A folded fabric cover keeps dry aluminium chips off a slide's rails. Its fixed end needs something flat to stick to, at the end of the slide's base.

Datum: the base's centre line and its mounting face; z is up. The base is 148 mm wide, with rail seats at z = 36. Its end face has M5 threads at y = ±57, z = 20. Between the rails runs an open channel, 76 mm wide, whose floor is at z = 12; chips must not enter there either.

The cover's end frame is an arch, open below and 11 mm wide. Its outside is at y = ±89 and z = 76. It is held by self-adhesive hook-and-loop tape and pulls with a few newtons. The plate comes off whenever the screw's nut is serviced. Three slides a machine, so 30 a year.

The pull is only a few newtons, so 2 mm DC01 sheet is stiff enough across 178 mm. The outline follows the cover's frame at the sides and on top, which gives the tape the arch's full 11 mm of width. Below, the plate ends at z = 10, where it laps the end of the channel's floor by 2 mm. An edge that stayed clear of the floor, at z = 13, would leave a 1 mm slot, and fine chips pass through that into the channel.

Two 5.5 mm holes meet the threads at y = ±57, and two screws free the plate for service. The corners are rounded to 2 mm.

It is a flat laser-cut blank without a bend, and one drawing serves all three slides. Powder coating keeps rust from creeping under the tape.

CAD program (FreeCAD, mm):

```python
"""Bellows plate."""

import FreeCAD as App
import Part
from FreeCAD import Vector

RIGHT = Vector(1, 0, 0)
CLEAR = {3: 3.4, 4: 4.5, 5: 5.5, 6: 6.6, 8: 9}


def pair(offset, middle=0):
    return (middle - offset, middle + offset)


def block(xs, ys, zs):
    """A box between two x, two y and two z."""
    size = [abs(b - a) for a, b in (xs, ys, zs)]
    return Part.makeBox(*size, Vector(min(xs), min(ys), min(zs)))


BASE_H = 36
BASE_FLOOR = 12
RAIL_Y = 57
GUIDE_H = 28
STAGE = BASE_H + GUIDE_H  # from one base up to the next
END_SCREW_Z = 20
BELLOWS_IN, FOLD, END_T = 77, 12, 2  # half width inside; depth of a fold; sheet of the end plate
END_HOLES = [Vector(-END_T, y, END_SCREW_Z) for y in pair(RAIL_Y)]
END_LAP = 2  # of the end plate on the end of the channel's floor, so that no slot is left for chips
END_PLATE = (pair(BELLOWS_IN + FOLD), (BASE_FLOOR - END_LAP, STAGE + FOLD))


def make_bellows_plate():
    plate = block((-END_T, 0), *END_PLATE)
    corners = [e for e in plate.Edges if abs(e.tangentAt(e.FirstParameter).x) > 0.99]
    plate = plate.makeFillet(2, corners)
    holes = [Part.makeCylinder(CLEAR[5] / 2, END_T, spot, RIGHT) for spot in END_HOLES]
    return plate.cut(holes)


result = make_bellows_plate()
Part.show(result)
```
